Design the moving core of a 12 V solenoid that shifts a pilot valve. It slides in an oil-filled tube, outdoors from −20 to 60 °C, and may be held on without limit or cycled every 2 s. We need 3,000 a year.

Positions are from the pole's face, along the axis:

- Tube: 16 mm bore, partly magnetic steel. The part must not cling to its wall.
- Front: it rests at 3.5 and moves 3 mm towards the pole. An 8 mm shim, 0.5 thick, lies on its face.
- Push pin: a 3.02 mm spigot, pressed 6 mm deep into the front on the axis. It works against a spring of 20 N, rising to 34 N.
- Rear: the 11 mm flat head of a hand plunger touches it at 31.5 at rest.

Oil has to get from one end to the other as it moves, also with the plunger's head against it.

The part must carry flux but not stick to the steel round it. I turn it from 11SMnPb30, which is magnetic and cuts easily, and plate it with 0.04 mm of high-phosphorus nickel. That coat is hard and non-magnetic: it is the sliding surface, and it keeps iron off iron when the magnetic pull draws the armature to one side.

The steel is 15.84 mm in diameter, 15.92 when plated, so it has 0.08 mm of play in the tube. The length is 28 mm, from 3.5 to 31.5.

So small a gap would hold the oil back. Two 3 mm holes run right through, 5.4 mm from the axis. In front they lie almost wholly outside the 8 mm shim. Behind, they reach 1.4 mm beyond the edge of the plunger's head, so it can't close them.

The pin's hole is reamed to 3 mm, 7 mm deep, which leaves 1 mm beyond the spigot. It is plugged while the part is plated: the coat would narrow it to 2.92 mm, and the spigot's press fit would grow from 0.02 to 0.1 mm.

The part in OpenSCAD (millimetres):

```openscad
// Armature. z = 0 is its front face, which rests 3.5 from the pole's face; z runs to the rear.

$fn = 96;

eps = 0.01;

TUBE_BORE = 16;
ARMATURE_L = 28;
OIL_HOLE = 3;
OIL_HOLE_R = 5.4;
ARMATURE_PLAY = 0.08;
ARMATURE_NICKEL = 0.04;  // the hard, non-magnetic coat keeps iron off iron
PUSH_SPIGOT = 3;
PUSH_IN = 6;

ARMATURE_D = TUBE_BORE - ARMATURE_PLAY - 2 * ARMATURE_NICKEL;
ARMATURE_OUTSIDE = [
    [ARMATURE_D - 0.6, 0],
    [ARMATURE_D, 0.3],
    [ARMATURE_D, ARMATURE_L - 0.5],
    [ARMATURE_D - 1, ARMATURE_L]
];

// A solid of revolution about Z through [diameter, z] points.
module turned(profile) {
    rotate_extrude()
        polygon([for (p = profile) [p[0] / 2, p[1]]]);
}

module shaft(profile) {
    turned(concat(
        [[0, profile[0][1]]],
        profile,
        [[0, profile[len(profile) - 1][1]]]
    ));
}

// Drilled up from z = 0, with the drill's conical point.
module drill(d, depth) {
    turned([[0, -eps], [d, -eps], [d, depth], [0, depth + d / 2 * tan(20)]]);
}

// Flat-bottomed hole up from z = 0, with a 45 degree countersink.
module countersunk_hole(d, depth, sink) {
    turned([
        [0, -eps],
        [d + 2 * (sink + eps), -eps],
        [d, sink],
        [d, depth],
        [0, depth]
    ]);
}

difference() {
    shaft(ARMATURE_OUTSIDE);

    for (a = [0, 180])
        rotate([0, 0, a])
            translate([OIL_HOLE_R, 0, -eps])
                cylinder(d = OIL_HOLE, h = ARMATURE_L + 2 * eps);

    drill(PUSH_SPIGOT - 0.2, PUSH_IN + 3);
    countersunk_hole(PUSH_SPIGOT, PUSH_IN + 1, 0.15);
}
```
